This upright wall carries one side of the tank frame in a floor-cleaning robot. Heights count from the floor, lengths forward from the rear shell's foot, and widths from the middle. It stands on a chassis plate at height 179. Its inner face, 204 mm out, meets the tank shelf (height 368, length 72 to 362), the top plate (638, 112 to 362) and a bulkhead at length 390. A sensor slot ahead of length 350 must stay free up to height 252. The outer skin plugs into 13 mm grommets at (length, height) (105, 225), (325, 225), (140, 535) and (335, 535). The rear shell is screwed on from ahead at width 219, length 44, height 215. A pump at length 245, just inside and up to height 263, must be reached from the side. The wall carries about 260 N downward. Yearly need: 2,000.

One folded sheet can meet all these neighbours. I cut it by laser from 1.9 mm steel, bend it and powder-coat it; no press tool is needed.

A foot turned outward takes three M5 screws into the chassis. A small tab at the rear, bent outward too, takes the rear shell's screw, so a pull on the shell goes straight into the frame. Plain 4.5 mm holes along the upper parts take screws into shelf, top plate and bulkhead. The front edge stands back from the sensor slot and steps forward above it to reach the bulkhead.

A window 192 mm long and 156 high opens the way to the pump. The weakest section is beside it, through the lower grommet holes: 64 mm of sheet, or 122 mm². The load makes 260 / 122 = 2 MPa there, so the thickness is set by stiffness and handling. Two more windows higher up save weight. The program mirrors the right-hand wall, so that wall's 20 mm cable hole at length 335, height 280 comes along; no cable passes on this side, and the hole stays empty, without a grommet.

The model, in CadQuery:

```python
"""Left wall."""

import cadquery as cq

SLOT_Y = 350
SHEET = 1.9
PLATE = 3.04
CHASSIS_Z = 176
FLOOR_Z = CHASSIS_Z + PLATE
WALL_X = 206
SHELF_Z = 368
PLATE_Z = 638
BULKHEAD_Y = 390
ROOF_Z = 250
INNER_X = WALL_X - SHEET
ROOF_TOP = ROOF_Z + SHEET

WALL_FEET = [(217, 112), (217, 228), (217, 330)]
SHELF_SCREWS = [(y, 355) for y in (90, 215, 345)]
PLATE_SCREWS = [(y, 624) for y in (125, 250, 340)]
BULKHEAD_SCREWS = [(377, z) for z in (280, 440, 560)]
SIDE_PEGS = [(105, 225), (325, 225), (140, 535), (335, 535)]
REAR_SCREW, REAR_SEAT = (219, 215), 44
BATTERY = (260, 126, 294, 148)
WALL_GROMMET = (335, 280)


def fold(workplane, top, seat, reach, length):
    """Bent sheet, from the wall out to a flange. The inside radius is one thickness."""
    return (
        workplane.moveTo(INNER_X, top)
        .lineTo(INNER_X, seat + 2 * SHEET)
        .tangentArcPoint((2 * SHEET, -2 * SHEET))
        .lineTo(reach, seat)
        .lineTo(reach, seat + SHEET)
        .lineTo(WALL_X + SHEET, seat + SHEET)
        .tangentArcPoint((-SHEET, SHEET))
        .lineTo(WALL_X, top)
        .close()
        .extrude(length)
    )


def window(y0, y1, z0, z1, r):
    return (
        cq.Workplane("YZ", origin=(INNER_X, 0, 0))
        .center((y0 + y1) / 2, (z0 + z1) / 2)
        .rect(y1 - y0, z1 - z0)
        .extrude(SHEET)
        .edges("|X")
        .fillet(r)
    )


def make_right_wall():
    wall = (
        cq.Workplane("YZ", origin=(INNER_X, 0, 0))
        .polyline([
            (64, FLOOR_Z + 7),
            (SLOT_Y - 4, FLOOR_Z + 7),
            (SLOT_Y - 4, ROOF_TOP + 1),
            (BULKHEAD_Y, ROOF_TOP + 1),
            (BULKHEAD_Y, PLATE_Z - 4),
            (100, PLATE_Z - 4),
            (64, SHELF_Z),
        ])
        .close()
        .extrude(SHEET)
        .edges("|X and (>Z or (<Z and <Y))")
        .fillet(5)
    )

    # Floor flange
    floor_plane = cq.Workplane("XZ", origin=(0, SLOT_Y - 4, 0))
    wall = wall.union(fold(floor_plane, 210, FLOOR_Z, 225, SLOT_Y - 4 - 98))

    # Rear tab
    x, z = REAR_SCREW
    rear_plane = cq.Workplane("XY", origin=(0, 0, z - 12))
    wall = wall.union(fold(rear_plane, 70, REAR_SEAT, x + 8, 24))
    wall = wall.cut(
        cq.Workplane("XZ", origin=(0, REAR_SEAT, 0))
        .pushPoints([REAR_SCREW])
        .circle(5 / 2)
        .extrude(-SHEET)
    )

    # Battery way and vents
    wall = (
        wall.cut(window(BATTERY[1] - 7, BATTERY[2] + 17, FLOOR_Z + 11, FLOOR_Z + BATTERY[3] + 19, 4))
        .cut(window(125, 225, 395, 515, 15))
        .cut(window(250, 350, 395, 515, 15))
    )

    wall = wall.cut(
        cq.Workplane("XY", origin=(0, 0, FLOOR_Z))
        .pushPoints(WALL_FEET)
        .circle(5.5 / 2)
        .extrude(SHEET)
    )
    return wall.cut(
        cq.Workplane("YZ", origin=(INNER_X, 0, 0))
        .pushPoints(SHELF_SCREWS + PLATE_SCREWS + BULKHEAD_SCREWS)
        .circle(4.5 / 2)
        .pushPoints([WALL_GROMMET])
        .circle(20 / 2)
        .pushPoints(SIDE_PEGS)
        .circle(13 / 2)
        .extrude(SHEET)
    )


result = make_right_wall().mirror("YZ")
```
